The plastic chest of a serving robot hangs on the steel post inside it, and one bracket has to bridge the gap. The chest offers two screw bosses for 4.2 mm tapping screws, 45 mm left and right of the centre; their end faces are the datum. The screws are driven from behind. The post's front face lies 79 mm further back and is 40 mm wide with 3 mm corner radii. Two 4 mm cables run upright 42 mm to each side, 52 mm behind the datum. The chest weighs no more than 15 N, and a guest may push it sideways with 80 N. 300 a year.

One bend in 3 mm steel sheet does the job. A flange 106 mm wide stands against the bosses with two 4.5 mm holes, and a flat leg runs back to the post, where it is welded. The leg's top lies 17 mm below the screws, so that a screwdriver passes over it.

In plan the leg tapers from 106 to 34 mm. That clears the cables by about 6 mm and ends at the flat part of the post's face, between its corner radii. There the chest's weight gives 15 x 79 / 51 = 23 MPa, and the sideways push adds 80 x 79 / 578 = 11 MPa.

The holes are drilled after welding, so that heat can't shift them from the bosses.

The model, in CadQuery:

```python
"""Chest bracket."""

import cadquery as cq

SHOULDER = cq.Vector(182, 125, 1167)
TUBE_R = 3
POST = (40, 20)
CHEST_Y = 36
CHEST_SCREW_X = 45
CHEST_T = 3
CHEST_DROP = 20


screw_x = CHEST_SCREW_X
reach = SHOULDER.y - POST[1] / 2 - CHEST_Y
tube = POST[0]

t, half = CHEST_T, screw_x + 8
part = (
    cq.Workplane("YZ")
    .moveTo(0, 8)
    .lineTo(0, 2 * t - CHEST_DROP)
    .tangentArcPoint((2 * t, -CHEST_DROP), relative=False)
    .lineTo(reach, -CHEST_DROP)
    .lineTo(reach, t - CHEST_DROP)
    .lineTo(2 * t, t - CHEST_DROP)
    .tangentArcPoint((t, 2 * t - CHEST_DROP), relative=False)
    .lineTo(t, 8)
    .close()
    .extrude(half, both=True)
)
outline = (
    cq.Workplane("XY")
    .polyline([(-half, 0), (half, 0), (half, 18), (tube / 2 - TUBE_R, reach), (TUBE_R - tube / 2, reach), (-half, 18)])
    .close()
    .extrude(40, both=True)
)
screws = (
    cq.Workplane("XZ")
    .pushPoints([(screw_x, 0), (-screw_x, 0)])
    .circle(2.25)
    .extrude(5, both=True)
)

result = part.intersect(outline).cut(screws)
```
